Each finger of a gripper hangs on two parallel links, and this is the driven one; 8,000 a year. Its pivot in the body is the datum: a 4 mm pin between bosses 16.3 mm apart. Straight below, at 55 mm, is the fingertip's pin, also 4 mm, fixed in a tongue 8 mm wide with a 4.6 mm end radius. The drive pin, 3 mm, lies 12 mm from the pivot, 145° round from the outward side, so inward and up. It is fixed in this part and runs in a slot of a nut 8 mm thick, which pushes with up to 250 N. The link swings from 1° to 68° outward. Both 4 mm pins run in plain bushes, 5.5 mm outside and 3 mm long, two to a pivot. No grease, and no play that an operator could feel at the fingertip.

Three parallel bores at exact distances decide the finger's motion, so I mill the link from 6061 bar, ream the bores and anodise it.

It is 16 mm wide, nearly filling the 16.3 mm between the bosses. Bushes near both faces then stand far apart and keep the fingertip from rocking. The eyes are 9.2 mm across, which leaves 1.85 mm round each bush.

Both the fingertip's tongue and the nut are 8 mm wide, so one disc cutter makes both forks, 8.2 mm wide. The lower fork starts 8 mm above its pin, to clear the tongue's round end as it turns. The drive pin is pressed through both cheeks of the lever.

The nut's 250 N on 12 mm bends the link with at most 3.0 N m. At the pivot, through the bush bore, that is about 17 MPa. At the root of the lever's fork, two cheeks of 3.9 × 6.6 mm see about 29 MPa.

The part in CadQuery (millimetres):

```python
"""Outer finger link."""

import math
import cadquery as cq

PRESS = 0.01
LINK = 55
LEVER = 12
LINK_W = 16
LINK_FORK = 8.2
LINK_EYE = 4.6
LEVER_PIN_D = 3
BUSH_D = 5.5
OUTER_FORK = 8
LEVER_FORK = 5.5
LEVER_ANGLE = 145


def along_lever(distance):
    """A workplane in the middle plane, with its x along the lever and its origin at a distance from the knuckle."""
    return cq.Workplane("XZ").transformed(rotate=(0, 0, LEVER_ANGLE)).center(distance, 0)


# The outer link has a lever for the nut
lever = along_lever(LEVER / 2).slot2D(LEVER + 6.6, 6.6).extrude(LINK_W / 2, both=True)
link = (
    cq.Workplane("XZ")
    .center(0, -LINK / 2)
    .slot2D(LINK + 2 * LINK_EYE, 2 * LINK_EYE, 90)
    .extrude(LINK_W / 2, both=True)
    .union(lever)
    .edges("|Y")
    .filter(lambda e: abs(math.hypot(e.Center().x, e.Center().z) - LINK_EYE) < 0.5 and e.Center().x < 3)
    .fillet(3.2)
)

bushes = (
    cq.Workplane("XZ")
    .pushPoints([(0, 0), (0, -LINK)])
    .circle(BUSH_D / 2)
    .extrude(LINK_W, both=True)
)
lever_pin = along_lever(LEVER).circle(LEVER_PIN_D / 2 - PRESS).extrude(LINK_W, both=True)
link = link.cut(bushes).cut(lever_pin)

fork = (
    cq.Workplane("XZ")
    .center(0, OUTER_FORK - LINK - 20)
    .rect(30, 40)
    .extrude(LINK_FORK / 2, both=True)
)
lever_fork = along_lever(LEVER_FORK + 10).rect(20, 14).extrude(LINK_FORK / 2, both=True)
link = link.cut(fork).cut(lever_fork)

result = link
```
